Two 6002 bearings (15 x 32 x 9) carry a small drive shaft inside a robot's wrist pin. Their facing sides are 35 mm apart. The pin's shoulders between the outer rings are 34.9 mm apart, which leaves 0.1 mm of end float. The Ø15 shaft has a shoulder behind the first bearing; a gear, pulled in by an M5 end screw with up to 10 kN, presses on the second.

That pull must pass from one inner ring to the other without loading the balls. Whatever does this turns with the shaft, in grease, inside a fixed Ø28 bore. The inner rings are about 20.4 mm across at their sides. We fit one per robot, 400 a year.

The screw's pull needs a stiff path between the inner rings, so this is a steel sleeve. C45 is turned and parted off, with both end faces square.

The length is 35 mm, equal to the gap, with a tolerance of +0.05/0. If the sleeve were over 0.1 mm short, the screw would pull the outer rings against their shoulders, through the balls. The Ø15.2 bore slides freely over the shaft. The outside is Ø20, inside the edge of the inner rings, so the sleeve cannot touch a cage or outer ring. It also leaves 4 mm to the fixed bore all round.

Chamfers of 0.5 mm outside and 0.3 mm inside leave an end face from Ø15.8 to Ø19, which is 87 mm². At 10 kN the pressure is 115 MPa, well within what C45 bears.

The part in FreeCAD (millimetres):

```python
"""Bearing spacer."""

import FreeCAD as App
import Part
from FreeCAD import Vector

TRAIN_FROM = 107
GEAR_HUB = 2
FOREARM_SIDE = 100
CROSS_BEARING = (15, 32, 9)
TRUNNION_FROM = 52
TRUNNION_FLANGE = (92, TRAIN_FROM - GEAR_HUB - FOREARM_SIDE)


def chamfer_ends(shape, radius, size):
    """Chamfers the circular edges of a radius."""
    edges = [e for e in shape.Edges if isinstance(e.Curve, Part.Circle) and abs(e.Curve.Radius - radius) < 1e-6]
    return shape.makeChamfer(size, edges)


TRUNNION_END = FOREARM_SIDE + TRUNNION_FLANGE[1]
SPACER_SPAN = (TRUNNION_FROM + CROSS_BEARING[2], TRUNNION_END - CROSS_BEARING[2])

outside = 20 / 2
bore = (CROSS_BEARING[0] + 0.2) / 2
length = SPACER_SPAN[1] - SPACER_SPAN[0]
base = Vector(0, 0, SPACER_SPAN[0])

piece = Part.makeCylinder(outside, length, base).cut(Part.makeCylinder(bore, length, base))
piece = chamfer_ends(piece, outside, 0.5)
piece = chamfer_ends(piece, bore, 0.3)

result = piece
Part.show(result)
```
